Eighteen earth wires of a 200 V power box come together on one bar, 60 bars a year. Each wire, up to 6 mm², ends in an M4 ring lug 0.8 mm thick and needs a screw of its own, so that loosening one never opens another. The screws have 10 mm washers and reach 7.4 mm beyond the lug.

The bar mounts on two upright M5 studs, 116 mm apart. It rests on their nuts, 4.7 mm above a steel floor, and is clamped from above by washers of 10 mm diameter. Midway between the studs is the datum: neighbours leave 71 mm to either side along the bar. The feed is protected at 25 A. The air is dry and clean, and contacts must stay good for years without care.

Copper carries the fault current with little loss, and tin keeps the contact faces from tarnishing. The bar is sawn from 25.4 × 6.35 mm stock, drilled and tapped in a jig, then tinned.

With 10 mm washers the closest useful pitch is 11 mm. Eighteen in one row would span 187 mm between the outer screws, but only 142 mm is free. So there are two rows of nine, 12 mm apart. They span 88 mm and leave the ends to the studs. The bar is 134 mm long, with 9 mm beyond each stud's centre.

The M4 threads go right through. At 6.35 mm they are 1.6 diameters long, which suits soft copper. The screws come out 1 mm below, well clear of the floor.

The stud holes are 6 mm for M5, so the bar drops over both studs even if they are slightly off pitch.

CAD program (CadQuery, mm):

```python
"""Earth bar."""

import cadquery as cq

BAR = (134, 25.4, 6.35)
BAR_STUD_PITCH = 116
BAR_HOLE = 6
BAR_WAYS = [(11 * i, y) for y in (-6, 6) for i in range(4, -5, -1)]                     # one for each earth wire

result = (
    cq.Workplane("XY")
    .box(*BAR, centered=(True, True, False))
    .faces(">Z")
    .workplane(origin=(0, 0, BAR[2]))
    .pushPoints(BAR_WAYS)
    .hole(4)                                                                            # M4
    .faces(">Z")
    .workplane(origin=(0, 0, BAR[2]))
    .rarray(BAR_STUD_PITCH, 1, 2, 1)
    .hole(BAR_HOLE)
)
```
